- Closes the back of a truck's battery and electronics bay, and lets warm air out.
- Datum: floor and centreline; the panel lies against the rear faces of the frame's tubes.
- Cross tubes, 30 high, are centred at heights 730, 1,067 and 1,243. Their rear faces have M6 rivet nuts at x ±300, and the top one also at x 0. The frame is 764 wide and ends at 1,270, about 4 below the rear edge of the truck's deck.
- A thick wall below ends at 712.
- Lifting eyes occupy x ±353 to ±377 from height 1,198 upwards.
- Battery isolator: centred at x 312, height 965, body 54 x 60, with M5 screws 84 apart, one above the other. A hand turns it.
- Behind the panel, a fork frame rises and falls 33 from the tubes' faces.
- Battery from 755 to 1,045 high; electronics above it, on a plate that lies on the front faces of the upper two tubes, 30 from this panel. Air passes the plate through a window of 104 x 70, which a circuit board covers at a distance of 10, and through a gap of 7 at each end.
- Indoors. 200 pieces a year.

A flat sheet is enough here, since the tubes behind stiffen it. It is laser-cut from 3 mm DC01, which leaves 30 mm to the moving fork frame. The outline starts at 714, just above the wall, and spans the full 764. At 1,188 it steps in to x ±339, which keeps it 10 below the lifting eyes and 14 beside them.

Twenty-four slots of 160 x 7 give about 266 cm² of vent. They stand in four groups, two level with the battery's top and two with the electronics, and stay at least 18 clear of the middle tube, which would block them. The upper two groups can't use all of their 133 cm²: air reaches them through only about 53, of which 33 lie round the circuit board and 20 at the ends of the electronics' plate. So count on about 186 cm² in all.

The isolator's window is 56 x 62, 1 mm larger all round than the body. Sheet this thin won't hold a thread, so its two screws go into M5 rivet nuts. Seven M6 screws fix the panel to the tubes.

The part in CadQuery (millimetres):

```python
"""Rear panel."""

import cadquery as cq

FRAME_HALF = 382
WALL_TOP = 712
TUBE = 30
TOP_Z = 1258
RAIL_Z = (730, 1067, TOP_Z - TUBE / 2)
REAR_HOLE_X = 300
ISOLATOR_AT, ISOLATOR_HOLES = (312, 965), 84
PANEL_T = 3
PANEL_TOP = 1270
EYE_X, EYE_Z = 365, 1338
NUT_HOLES, NUT_SINK = {5: 7}, 0.5
CLEAR = {6: 6.6}
SIDES = (-1, 1)


def grid(wide, high, x=0, y=0):
    return [(x + i * wide / 2, y + j * high / 2) for i in SIDES for j in SIDES]


def whole(half):
    """A symmetric run of points from its first half."""
    return [*half, *[(-x, z) for x, z in half[::-1]]]


def rear_screws():
    return [(x, z) for z in RAIL_Z for x in (-REAR_HOLE_X, 0, REAR_HOLE_X) if x or z == RAIL_Z[2]]


def make_rear_panel():
    panel = (
        cq.Workplane("XZ")
        .polyline(whole([(FRAME_HALF, WALL_TOP + 2), (FRAME_HALF, EYE_Z - 150), (EYE_X - 26, EYE_Z - 150), (EYE_X - 26, PANEL_TOP)]))
        .close()
        .extrude(-PANEL_T)
        .edges("|Y")
        .fillet(3)
    )
    panel = panel.copyWorkplane(cq.Workplane("XZ")).pushPoints(rear_screws()).circle(CLEAR[6] / 2).cutBlind(-PANEL_T)

    # vents behind the battery and the electronics
    vents = [(x, z + 16 * (k - 2.5)) for x, z in grid(340, 160, 0, 1070) for k in range(6)]
    panel = panel.copyWorkplane(cq.Workplane("XZ")).pushPoints(vents).slot2D(160, 7).cutBlind(-PANEL_T)

    window = cq.Workplane("XZ").center(*ISOLATOR_AT).rect(56, 62).extrude(-PANEL_T).edges("|Y").fillet(4)
    panel = panel.cut(window)

    # For rivet nuts whose small heads lie flush.
    return (
        panel.copyWorkplane(cq.Workplane("ZX", origin=(0, PANEL_T, 0)))
        .pushPoints([(ISOLATOR_AT[1] + s * ISOLATOR_HOLES / 2, ISOLATOR_AT[0]) for s in SIDES])
        .cskHole(NUT_HOLES[5], NUT_HOLES[5] + 2 * NUT_SINK, 90)
    )


result = make_rear_panel()
```
